A spur pinion slides onto a keyed gearbox shaft and must be held against the shaft's shoulder. This piece spans the shaft's end and presses on the pinion.

Measured from the shaft's axis and the pinion's end face:
- The shaft is 25 mm in diameter and ends 1 mm inside the pinion's face. It has an M8 thread on its axis.
- The pinion's keyway reaches 15.8 mm from the axis and is 8 mm wide.
- A rack's tooth tips pass 34.5 mm from the axis.
- A hood lies 15.5 mm beyond the pinion's face, and the M8 screw's head is 4.4 mm high and 14 mm across.
- Clamping force is 5 kN; the teeth add no axial thrust.
- Greasy surroundings, indoors. 60 needed a year.

The shaft stops 1 mm short, so the piece bears only on the pinion and all of the screw's force clamps it. It is a plain disc, turned from C45 bar and blackened.

The outside diameter is 35 mm. The keyway's corners lie 16.3 mm from the axis, so a 17.5 mm radius still closes the slot and keeps the key in. It also stays 17 mm away from the rack's teeth.

Thickness follows from bending between the screw head and the pinion's bore. With 5 kN and about 9 mm between the two contact circles, a 4 mm disc with a 9 mm hole averages roughly 210 MPa across its section, which C45 carries. Disc and screw head together take 8.4 mm of the 15.5 mm under the hood. Both outer edges have a 0.3 mm chamfer.

CAD program (CadQuery, mm):

```python
"""Pinion washer."""

import cadquery as cq

CLEAR = {3: 3.4, 4: 4.5, 5: 5.5, 6: 6.6, 8: 9, 10: 11, 16: 18}


def ring(d, length, bore, c=0.3):
    """A chamfered round, from z = 0."""
    return (
        cq.Workplane("XY")
        .circle(d / 2)
        .extrude(length)
        .edges("%CIRCLE")
        .chamfer(c)
        .faces(">Z")
        .workplane()
        .hole(bore)
    )


PINION_WASHER = (35, 4, CLEAR[8])

result = ring(*PINION_WASHER)
```
